Five sensor and motor leads climb out of a moving carriage through a narrow slot between a fixed cover's seal and a fixed steel strip. They must never touch either. Design their guard; it rides with the carriage.

Distances are inward from the stage's rear side, heights from its mounting face.
- Leads: four 2.5 mm round and one 7.5 × 2.5 flat, side by side, bend radius 7.5.
- Four arrive in a carriage trench 19 wide, floor at 54. One of the round ones comes up from below instead, through a notch 17 wide in the trench's floor, which begins 20.5 inward and is open outward. All five leave outward under a plate whose 19 mm duct has its roof at 74.5.
- At the slot, the free space lies between 15.1 and 20.5 inward.
- The trench runs on through the carriage's upright web, 16.5 to 19.5 inward, whose cut faces stand on both sides of the guard up to 66. From 66.5 up, the duct of the cable arm, also 19 wide, takes their place.
- The fixed cover passes over the carriage's top, its underside at 61.5 from 23 to 35 inward.
- One M3 thread in the carriage's top, height 58, 31 inward and 14.4 left of the trench's middle.

The leads have their connectors on, so they can't be threaded through. 400 a year, dry, no load but the leads' spring.

With plugs already fitted, the leads have to be laid in from the side. The guard is therefore an S-shaped channel with one open flank, which the web's cut face and, above it, the cable arm close once all are in place.

The space at the slot is about 5.4 mm. A 2.8 mm passage with 0.8 mm walls makes 4.4 mm and keeps the leads off both strip and seal, with 0.5 mm to spare at each, of which printing can take 0.3 mm. The seal's soft lip runs along the web's inner face, though, and the guard's wall stands 0.5 mm proud of that face. Square edges would scrape the lip at every stroke, so those at both ends of the wall are rounded to 0.6 mm, which covers the whole step. Across, the guard is 18.4 mm wide in the 19 mm gap. A 1.0 mm back leaves 17.7 mm between itself and the web's cut face for leads that add up to 17.5.

Such thin curved walls suit powder printing in PA12: it needs no supports, and 400 a year would not repay a mould. PA12 also insulates and is kind to the leads' jackets.

Powder printing holds only about ±0.3 mm, however. With 0.1 mm of play, a guard could come out 19.1 mm wide and not go into its gap, or stand 0.2 mm too high for the duct's roof. A 2.5 mm passage could come out at 2.2 mm, too tight for laying in 2.5 mm leads. The play is therefore 0.3 mm at each side, above and below, and the passage 2.8 mm. The play below leaves the ear as the guard's only seat. The passage bends at 7.65 mm along its middle, so that a lead on the inside of a bend still keeps its 7.5.

In the trench the leads lie on the carriage itself, and a cross rib holds them down. The guard has no floor, so the fifth lead can rise into it through the notch. An ear beside the rib takes one countersunk M3 screw. Ear and head end at 60.2, which is 1.3 mm under the cover.

The model, in CadQuery:

```python
"""Lead guard. Encloses the five leads between cover and strip. They are laid in from its open side, which the web and the cable arm then close"""

import cadquery as cq

CLEAR = {2.5: 2.9, 3: 3.4, 4: 4.5, 5: 5.5, 6: 6.6}
SINK = 2.24  # ISO 10642 head, in screw diameters
SADDLE_TOP = 58
TRENCH_FLOOR = 54
DUCT_WIDTH = 19
DUCT_ROOF = 74.5
LEAD = 2.5
SLOT_INSET = 17.8  # the middle of the free space between strip and seal
GUARD_WALL, GUARD_BACK, GUARD_PLAY, GUARD_ENDS, GUARD_EAR, GUARD_SCREW = 0.8, 1.0, 0.3, (7, 31), (10, 8, 2.2), (-14.4, 31)
GUARD_WAY, GUARD_ROUND = 2.8, 0.6  # the passage and the play allow for printing's 0.3
LEAD_BEND = 3 * LEAD + (GUARD_WAY - LEAD) / 2  # a lead on the inside of a bend keeps to 3 diameters
LEAD_LOW, LEAD_HIGH = TRENCH_FLOOR + GUARD_WAY / 2, DUCT_ROOF - GUARD_PLAY - GUARD_WALL - GUARD_WAY / 2


def outline(corners):
    """A face through corners (u, v, radius)."""
    points = [c[:2] for c in corners]
    face = cq.Sketch().polygon(points + points[:1])
    for u, v, radius in corners:
        if radius:
            face = face.reset().vertices(cq.selectors.NearestToPointSelector((u, v, 0))).fillet(radius)
    return face.reset()


def guard_section(side, past=0.0):
    """The leads' way from the trench up through the slot and out under the plate, so far to each side of their middle."""
    far, near, floor = -GUARD_ENDS[1] - past, past - GUARD_ENDS[0], TRENCH_FLOOR + GUARD_PLAY - past
    return outline([(far, floor, 0), (side - SLOT_INSET, floor, 0), (side - SLOT_INSET, LEAD_HIGH - side, LEAD_BEND - side), (near, LEAD_HIGH - side, 0),
                    (near, LEAD_HIGH + side, 0), (-side - SLOT_INSET, LEAD_HIGH + side, LEAD_BEND + side),
                    (-side - SLOT_INSET, LEAD_LOW + side, LEAD_BEND - side), (far, LEAD_LOW + side, 0)])


hull, way, half = guard_section(GUARD_WAY / 2 + GUARD_WALL), guard_section(GUARD_WAY / 2, 1), DUCT_WIDTH / 2 - GUARD_PLAY
lip_side = -SLOT_INSET - GUARD_WAY / 2 - GUARD_WALL
lip_middle = (LEAD_LOW + LEAD_HIGH) / 2

# the seal's lip runs over both ends of this wall
guard = (
    cq.Workplane("YZ")
    .placeSketch(hull)
    .extrude(half, both=True)
    .edges(cq.selectors.BoxSelector((-half - 1, lip_side - 0.1, lip_middle - 0.1), (half + 1, lip_side + 0.1, lip_middle + 0.1)))
    .fillet(GUARD_ROUND)
)

# a rib that holds the leads down in the trench
rib = cq.Workplane(origin=(-half, -GUARD_ENDS[1], LEAD_LOW)).box(
    2 * half, GUARD_EAR[1] / 2, SADDLE_TOP + GUARD_EAR[2] - LEAD_LOW, centered=False
)
ear = cq.Workplane(origin=(GUARD_SCREW[0] + GUARD_BACK / 2, -GUARD_SCREW[1], SADDLE_TOP)).box(
    GUARD_EAR[0] + GUARD_BACK, *GUARD_EAR[1:], centered=(True, True, False)
)
passage = cq.Workplane("YZ", origin=(GUARD_BACK - half, 0, 0)).placeSketch(way).extrude(DUCT_WIDTH)

result = (
    guard.union(rib)
    .union(ear)
    .cut(passage)
    .copyWorkplane(cq.Workplane(origin=(0, 0, SADDLE_TOP + GUARD_EAR[2])))
    .pushPoints([(GUARD_SCREW[0], -GUARD_SCREW[1])])
    .cskHole(CLEAR[3], SINK * 3, 90)
)
```
